- Flexible toothed cup of a 100:1 strain wave gear. Datum: the open rim, heights toward the closed end.
- Fixed ring gear: 202 teeth, module 0.175, 35.12 mm at the tips, heights 0.5 to 7; above it the bore is 36.6.
- Inside the rim: a flexible bearing, 34 × 6 mm, from 0.5. It lifts the rim 0.175 mm at two opposite places.
- Output flange, seat at 23.5: 23 mm pad, 10.995 mm pilot; six M4 threads on a 17 circle from 0°; two 3 mm dowels on an 18 circle at 30° and 210°, standing out 2.4.
- A 23 mm plate clamps it from inside.
- Torque: 28 N m repeated, 54 N m in an emergency.
- Two bends a turn at 2,000 rpm for 7,000 hours.
- The shop hobs no finer than module 0.3. 1,500 a year.

The cup bends 1.7 billion times yet carries 54 N m. It is turned from 42CrMo4 bar at 38 HRC in one chucking, then peened against fatigue.

The wall is 0.25 mm: 54,000 / (2π × 17.125² × 0.25) = 117 MPa of shear. The end wall is 0.2 mm where it flexes and thickens toward 0.35 at the boss. Its highest shear, at 28 mm diameter, is 219 MPa.

There are 200 teeth, two fewer than the ring. They are too fine for the shop's hobs, so they are broached on a taper plug. The bent cup is a cone; the tooth gaps rise 0.05 mm over the 6.5 mm face to match it. Behind the lead-in at the mouth, at least 0.275 mm of rim remains under them. The mouth opens to 34.2 mm to lead the bearing in.

The 11 mm bore centres the cup. The dowels sit in radial slots 3.05 wide, which take torque only.

CAD program (FreeCAD, mm):

```python
"""Flexspline."""

import math
import FreeCAD as App
import Part
from FreeCAD import Vector

EDGE = 0.5
CLEAR = {3: 3.4, 4: 4.3}
DOWEL_D = 3
OUTPUT_ANGLE = 6
CUP_TEETH = 200
ROOT_R, FLANK_R, PRESSURE_ANGLE, GAP_DEPTH = 0.11, 0.45, 8, 0.36  # S profile of both gears: a full round root that runs into a convex flank
CUP_TIP_D, CUP_ROOT_D = 35.2, 34.55  # the root at the cup's mouth
TOOTH_RISE = 0.05
CUP_BORE, CUP_WALL, CUP_L, CUP_CORNER, FACE_W = 34, 0.25, 23.5, 1, 6.5
DIAPHRAGM, DIAPHRAGM_ROOT, KNEE_D, KNEE_R = 0.2, 0.35, 28, 8  # thin where it flexes, thickening toward the boss where the shear is highest
BOSS_D, BOSS_T, BOSS_BORE, BOSS_FILLET = 23, 2.4, 11, 1
CUP_D, CUP_FLOOR = CUP_BORE + 2 * CUP_WALL, CUP_L - BOSS_T
TOOTH_LEAD, TOOTH_RUNOUT = 0.2, 1
CUP_MOUTH_D, CUP_MOUTH_L = 34.2, 0.4  # with the bearing's own chamfer, a lead-in of 0.4 for 0.175 of lift and 0.1 of the wave generator's radial float
CUP_PCD = 17
CUP_SCREW = 4
CUP_SCREWS = (6, 0)
CUP_DOWEL_PCD = 18
CUP_DOWELS = (2, 30)
CUP_SLOT_PLAY = 0.05  # each ground dowel hole and each milled face of a slot is held within 0.01 from the pilot, so any cup fits any flange
CUP_SLOT_W, CUP_SLOT_L = DOWEL_D + CUP_SLOT_PLAY, 3.3  # radial: the dowels take torque, and leave the centring to the pilot
INPUT_ANGLE = -17  # long axis of the bent rim as assembled; a tooth of the cup stands there


def half_section(*corners):
    """Outline of a turned piece from corners (diameter, height), or (diameter, height, chamfer or fillet, size)."""
    points = [Vector(d / 2, 0, z) for d, z, *_ in corners]
    edges, ends = [], []
    for i, (d, z, *edge) in enumerate(corners):
        p = points[i]
        if not edge:
            ends.append((p, p))
            continue
        kind, size = edge
        back = (points[i - 1] - p).normalize()
        ahead = (points[(i + 1) % len(points)] - p).normalize()
        half = back.getAngle(ahead) / 2
        run = size / math.tan(half) if kind == "fillet" else size
        start, end = p + back * run, p + ahead * run
        if kind == "fillet":
            middle = p + (back + ahead).normalize() * (size / math.sin(half) - size)
            edges.append(Part.Arc(start, middle, end).toShape())
        else:
            edges.append(Part.LineSegment(start, end).toShape())
        ends.append((start, end))
    for i in range(len(ends)):
        edges.append(Part.LineSegment(ends[i - 1][1], ends[i][0]).toShape())
    return Part.Face(Part.Wire(Part.sortEdges(edges)[0]))


def angles(pattern):
    count, first = pattern
    return [first + 360 * k / count for k in range(count)]


def on_circle(pcd, pattern, z):
    """Places on a bolt circle."""
    return [App.Placement(Vector(0, 0, 0), App.Rotation(Vector(0, 0, 1), a))
            * App.Placement(Vector(pcd / 2, 0, z), App.Rotation()) for a in angles(pattern)]


def tooth_gap():
    """The gap between two teeth, with its root at the origin and its mouth toward +x."""
    c, s = math.cos(math.radians(PRESSURE_ANGLE)), math.sin(math.radians(PRESSURE_ANGLE))
    x, y = ROOT_R * (1 - s), ROOT_R * c  # where root and flank meet

    def flank(h):
        return y + FLANK_R * c - math.sqrt(FLANK_R ** 2 - (h - x + FLANK_R * s) ** 2)

    middle, mouth = flank(GAP_DEPTH / 2), flank(GAP_DEPTH)
    edges = [
        Part.Arc(Vector(x, -y, 0), Vector(0, 0, 0), Vector(x, y, 0)),
        Part.Arc(Vector(x, y, 0), Vector(GAP_DEPTH / 2, middle, 0), Vector(GAP_DEPTH, mouth, 0)),
        Part.LineSegment(Vector(GAP_DEPTH, mouth, 0), Vector(GAP_DEPTH, -mouth, 0)),
        Part.Arc(Vector(GAP_DEPTH, -mouth, 0), Vector(GAP_DEPTH / 2, -middle, 0), Vector(x, -y, 0)),
    ]
    return Part.Face(Part.Wire([e.toShape() for e in edges]))


def slot(length, width):
    """A slot along x, centred on the origin."""
    r, h = width / 2, (length - width) / 2
    edges = [
        Part.LineSegment(Vector(-h, -r, 0), Vector(h, -r, 0)),
        Part.Arc(Vector(h, -r, 0), Vector(h + r, 0, 0), Vector(h, r, 0)),
        Part.LineSegment(Vector(h, r, 0), Vector(-h, r, 0)),
        Part.Arc(Vector(-h, r, 0), Vector(-h - r, 0, 0), Vector(-h, -r, 0)),
    ]
    return Part.Face(Part.Wire([e.toShape() for e in edges]))


CUP_GAPS = (CUP_TEETH, INPUT_ANGLE - OUTPUT_ANGLE + 180 / CUP_TEETH)
CUP_BACK = [(CUP_D, FACE_W + TOOTH_RUNOUT), (CUP_D, CUP_FLOOR + DIAPHRAGM, "fillet", CUP_CORNER + CUP_WALL),
            (KNEE_D, CUP_FLOOR + DIAPHRAGM, "fillet", KNEE_R), (BOSS_D, CUP_FLOOR + DIAPHRAGM_ROOT, "fillet", BOSS_FILLET), (BOSS_D, CUP_L)]

# The cup is drawn round, as it is made; the wave generator bends its rim by 0.175 into the ring gear
lead = App.Placement(Vector(CUP_ROOT_D / 2, 0, 0),
                     App.Rotation(Vector(0, 1, 0), math.degrees(math.atan2(TOOTH_RISE, FACE_W))))
gap = tooth_gap().translated(Vector(0, 0, -EDGE)).extrude(Vector(0, 0, FACE_W + TOOTH_RUNOUT + EDGE))
gap = gap.transformed(lead.toMatrix())

section = half_section(
    (BOSS_BORE, CUP_FLOOR), (CUP_BORE, CUP_FLOOR, "fillet", CUP_CORNER), (CUP_BORE, CUP_MOUTH_L), (CUP_MOUTH_D, 0),
    (CUP_TIP_D, 0, "chamfer", TOOTH_LEAD), (CUP_TIP_D, FACE_W), *CUP_BACK, (BOSS_BORE, CUP_L, "chamfer", EDGE))  # the chamfer clears the pilot's fillet
cup = section.revolve(Vector(0, 0, 0), Vector(0, 0, 1), 360)
cup = cup.rotated(Vector(0, 0, 0), Vector(0, 0, 1), CUP_GAPS[1])  # the seam lies in a tooth gap

screw_hole = Part.makeCylinder(CLEAR[CUP_SCREW] / 2, BOSS_T + 2 * EDGE)
dowel_slot = slot(CUP_SLOT_L, CUP_SLOT_W).extrude(Vector(0, 0, BOSS_T + 2 * EDGE))
cup = cup.cut([screw_hole.transformed(p.toMatrix()) for p in on_circle(CUP_PCD, CUP_SCREWS, CUP_FLOOR - EDGE)]
              + [dowel_slot.transformed(p.toMatrix()) for p in on_circle(CUP_DOWEL_PCD, CUP_DOWELS, CUP_FLOOR - EDGE)])

# 200 teeth, pot broached on a taper plug because the module is finer than the shop's hobs
cup = cup.cut([gap.rotated(Vector(0, 0, 0), Vector(0, 0, 1), a) for a in angles(CUP_GAPS)])

result = cup
Part.show(result)
```
